- Needed: 40 a year of the left end wall for a wheeled cabinet under a strand-cooling line.
- Datum: the inner face of the cabinet's front frame, at the cabinet's lower edge, 150 mm above the room's floor; y runs to the rear, z up.
- The front frame is at y 0 and the rear wall at y 474. The floor plate, at z 15–23, butts against the inside. The deck lies on top at z 509.
- A spare cable entry M20 × 1.5 is wanted at y 173, z 275. It is closed with a plug until needed, and must take a gland without a nut inside.
- A water trough overhangs this end by 180 mm; its drain and overflow open 150 mm outside the wall, so the wall gets splashed.
- Allow 500 kg for the loaded cabinet, half of it on this end.

This wall joins frame, rear wall, floor and deck at one end, and sheds water that splashes from the trough's outlets. It is a flat plate of S235, 474 × 509 mm, laser-cut, welded in and then painted with the cabinet.

Half the cabinet's weight, 2,450 N, over a section of 474 × 4 mm is only 1.3 N/mm². The 4 mm are there for the cable entry: they give its M20 × 1.5 thread 2.7 turns, enough for a plug or gland without a nut. In 2 mm sheet it would have 1.3.

The plate reaches 15 mm below the underside of the floor plate. Water that runs down the outside therefore drips off below that joint instead of creeping into it. The outline's edges are broken by 0.4 mm for the hands that push the cabinet.

The model, in CadQuery:

```python
"""Cart left end.

y = 0 is the middle of the cabinet, 233 mm behind the brief's datum; z = 0 is the cabinet's lower edge.
FLOOR_Z, LOW_Z, CART_TOP and the height in CART_GLAND_AT count from the room's floor.
"""

import cadquery as cq

PLATE_EDGE = 0.4

WIDTH, FLOOR_Z = 490, 150
FRONT, BACK = -WIDTH / 2, WIDTH / 2
LOW_Z = 670
DECK_T = 10
FRONT_T = 12
WALL_T = 4
CLAD_T = 1
CART_TOP = LOW_Z - CLAD_T - DECK_T
INSIDE_Y = FRONT + FRONT_T, BACK - WALL_T
GLAND = (20, 24, 10.1)
CART_GLAND_AT = (-60, 425)


def break_edges(plate, size=PLATE_EDGE):
    """Chamfers a flat plate's outline on both faces."""
    return plate.faces("<X or >X").edges().chamfer(size)


def make_cart_left_end():
    front, back = INSIDE_Y
    plate = (
        cq.Workplane("XY", origin=(0, front, 0))
        .box(WALL_T, back - front, CART_TOP - FLOOR_Z, centered=False)
    )
    y, z = CART_GLAND_AT
    gland_hole = (
        cq.Workplane("YZ")
        .center(y, z - FLOOR_Z)
        .circle(GLAND[0] / 2)
        .extrude(WALL_T)
    )
    return break_edges(plate).cut(gland_hole)


result = make_cart_left_end()
```
